One gear a year is wanted for the jaw drive of a small indoor robot. It sits on a motor's upright cross axle, 4.8 mm across with 1.82 mm arms, and turns a 20-tooth gear of module 1 and 20° pressure angle on a parallel shaft 16 mm away. The mating gear is 7.8 mm thick and lies at the same height. A fixed beam ends 4.1 mm below the gears' mid-plane. The gear should also keep to the construction set's pattern, in which such gears can mesh at right angles too. If the drive jams, the motor stalls at 0.088 N m. There is no lubrication.

Sixteen millimetres between shafts at module 1 leaves 32 − 20 = 12 teeth, on a pitch circle of 12 mm. The gear is 7.8 mm thick, 0.2 mm clear of the beam below.

To keep the set's pattern, the teeth are bevelled toward both faces. They have their full height only over the middle 3 mm, and I count on no more than that. The thinned tooth is only 1.26 mm thick at its root. At stall its tip, 6.9 mm from the axis and 2.15 mm above the root, carries 0.088 / 0.0069 = 12.8 N, and 6 × 12.8 × 2.15 / (3 × 1.26²) gives about 35 MPa, some three quarters of the 48 MPa that printed nylon bears. The root is in fact 7 mm wide, which leaves a reserve for its sharp corners.

A single gear is quickest printed in PA12 powder, then dyed. The teeth are thinned for 0.3 mm of backlash, since a print scatters. The cross bore runs right through and is 0.06 mm tight on the axle's arms, so the gear needs no other fixing once that grip is there. A print scatters by 0.1 mm or more, so I try the bore on an axle first: if it is too tight, a file eases it; if it is loose, the gear is printed again with `GRIP_ARM` smaller by the play found plus 0.06 mm.

The model, in build123d:

```python
"""Double bevel 12."""

import math
from functools import cache
from build123d import *

M = 8.0                                   # one module: the pitch of holes and studs
BEAM_W = 7.4
BEAM_T = 7.8
LEAD_IN = 0.3                             # the chamfer at the mouth of every pin hole and cross hole
AXLE_D = 4.8
GRIP_ARM = 1.76                           # the width of a cross hole's slots, 0.06 less than the axle's arms
CROSS_D = AXLE_D                          # a cross hole grips the arms' flanks, not their tips
PINION_TEETH = 12
CUT = Mode.SUBTRACT


def turned(outline, axis=Axis.Z):
    """An outline revolved: points (r, z) about Z, or (x, r) about X."""
    with BuildPart() as body:
        with BuildSketch(Plane.XZ if axis == Axis.Z else Plane.XY):
            Polygon(*outline, align=None)
        revolve(axis=axis)
    return body.part


@cache
def cross_socket(depth, slot=GRIP_ARM):
    """A cross hole from a face at the origin along Z. Its mouth flares on tips and flanks, and turns an axle that comes 7 degrees off into line."""
    flare, arm, r = min(depth / 4, 1), slot / 2, CROSS_D / 2
    with BuildPart() as room:
        for plane in (Plane.XZ, Plane.YZ):
            with BuildSketch(plane):
                Polygon((-arm - LEAD_IN, 0), (arm + LEAD_IN, 0), (arm, flare), (arm, depth), (-arm, depth), (-arm, flare), align=None)
            extrude(amount=M, both=True)
        add(turned([(0, 0), (r + LEAD_IN / 2, 0), (r, flare), (r, depth), (0, depth)]), mode=Mode.INTERSECT)
    return room.part


@cache
def cross_hole(length=BEAM_T, slot=GRIP_ARM):
    """A cross hole along Z through a piece of that thickness."""
    with BuildPart() as room:
        with Locations((0, 0, -length / 2)):
            add(cross_socket(length / 2, slot))
        mirror(about=Plane.XY)
    return room.part


def tooth_half(teeth, module, r, backlash):
    """Half the angle that an involute tooth of 20 degrees fills at radius r."""
    pitch_r, pressure = module * teeth / 2, math.radians(20)
    here = math.acos(min(1, pitch_r * math.cos(pressure) / r))
    return (math.pi * module - backlash) / (4 * pitch_r) + math.tan(pressure) - pressure - math.tan(here) + here


def gear_outline(teeth, module=1.0, backlash=0.3, addendum=0.9, dedendum=1.25):
    """Involute teeth, the first on +X; each flank is an arc through three of its points."""
    pitch_r = module * teeth / 2
    root, tip = pitch_r - dedendum * module, pitch_r + addendum * module
    start = max(root, pitch_r * math.cos(math.radians(20)))
    radii = (start, (start + tip) / 2, tip)

    def at(tooth, r, side):
        angle = 2 * math.pi * tooth / teeth + side * tooth_half(teeth, module, r, backlash)
        return r * math.cos(angle), r * math.sin(angle)

    edges = []
    for k in range(teeth):
        floor = [at(k, root, 1), at(k + 1, root, -1)] if root < start else []
        corners = [at(k, start, 1), *floor, at(k + 1, start, -1)]
        edges += [Edge.make_three_point_arc(*[at(k, r, -1) for r in radii]), Edge.make_line(at(k, tip, -1), at(k, tip, 1)),
                  Edge.make_three_point_arc(*[at(k, r, 1) for r in radii[::-1]]), *map(Edge.make_line, corners, corners[1:])]
    return Face(Wire(edges))


@cache
def make_double_bevel(teeth):
    """A spur gear whose teeth are bevelled on both faces."""
    tip, root, h = teeth / 2 + 1, teeth / 2 - 1.3, BEAM_T / 2
    with BuildPart() as gear:
        extrude(gear_outline(teeth), h, both=True)
        add(turned([(0, -h), (root - 0.4, -h), (tip, -1.5), (tip, 1.5), (root - 0.4, h), (0, h)]), mode=Mode.INTERSECT)
        if teeth > PINION_TEETH:
            for side in (1, -1):
                add(turned([(BEAM_W / 2, side * h), (BEAM_W / 2 + 0.1, side), (root - 1.5, side), (root - 1.4, side * h)]), mode=CUT)
        add(cross_hole(), mode=CUT)
    return gear.part


result = make_double_bevel(PINION_TEETH)
```
